Chains swing the limbs of a walking robot. Each chain is tightened by two M5 set screws, 20 long, that push the motor's stand away. The part to design is the fixed point that such a screw turns in.

Requirements:
- It stands in a 10 mm hole in a 5 mm aluminium deck. A beam lies flat against the deck's underside, so nothing may come through.
- The set screw runs level, 5 above the deck, toward a face 11 from the hole's axis.
- Thrust: up to 1.5 kN, if the stand's own screws slip at peak chain pull. The chain's taut run pulls mostly against one of the two set screws.
- The chain's plates pass 9.7 from the hole's axis and begin 9 above the deck.
- It must stay put when the screw is turned.
- 16 a year.

There is little room beside the chain, so the post is a small round one: 12 across and 10 high, which leaves 3.7 mm to the chain. Sixteen of them are quick to turn from bar, and stainless 303 cuts cleanly and needs no coating.

A spigot of 10.04 is pressed into the deck's hole until the 1 mm shoulder seats. The press fit keeps the post from turning with its screw. The spigot is 4.5 long, so it ends 0.5 short of the beam.

The M5 thread goes right through at mid-height and has the full 12 mm of steel. At 1.5 kN, 5 mm above the deck, the spigot bends with 7.5 N m. On a 10 mm section that is about 76 MPa. The thread is drilled in a jig, and the post is turned to face the stand before it is pressed in.

The part in build123d (millimetres):

```python
"""Jack post. Pressed into the deck, on which z = 0 stands; the jack screw lies along x."""

from build123d import *

LEAD_IN = 0.5  # chamfer at every seat and shaft end
PRESS = 0.04  # on the diameter of a spigot that is pressed in against its shoulder
JACK_POST, JACK_SPIGOT, JACK_SCREW = (12, 10), (10, 4.5), (5, 20)
LOW = (Align.CENTER, Align.CENTER, Align.MIN)
X = Vector(1, 0, 0)


def drill(spots, way, d, depth):
    with Locations(*[Plane(p, z_dir=way) for p in spots]):
        Cylinder(d / 2, depth, align=LOW, mode=Mode.SUBTRACT)


def section(outside, inside=(), start=0, edge=LEAD_IN):
    """Half the section of a round piece, from steps (diameter, z where it ends); outer corners are chamfered."""
    def wall(steps):
        starts = [start, *(z for _, z in steps)]
        return [p for (d, z), z0 in zip(steps, starts) for p in ((d / 2, z0), (d / 2, z))]
    points = wall(outside) + wall(inside or [(0, outside[-1][1])])[::-1]
    outline = []
    for a, b, c in zip(points[-1:] + points, points, points[1:] + points[:1]):
        u, v = Vector(b) - Vector(a), Vector(c) - Vector(b)
        size = min(edge, u.length / 2.5, v.length / 2.5)
        if u.cross(v).Z > 0 and b[0] > 0 and size > 0.15:
            outline += [Vector(b) - u.normalized() * size, Vector(b) + v.normalized() * size]
        else:
            outline.append(Vector(b))
    with BuildSketch(Plane.XZ) as half:
        Polygon(*outline, align=None)
    return half.sketch


d, h = JACK_POST
with BuildPart() as post:
    revolve(section([(JACK_SPIGOT[0] + PRESS, 0), JACK_POST], start=-JACK_SPIGOT[1]), Axis.Z)
    drill([(-d / 2, 0, h / 2)], X, JACK_SCREW[0], d)

result = post.part
```
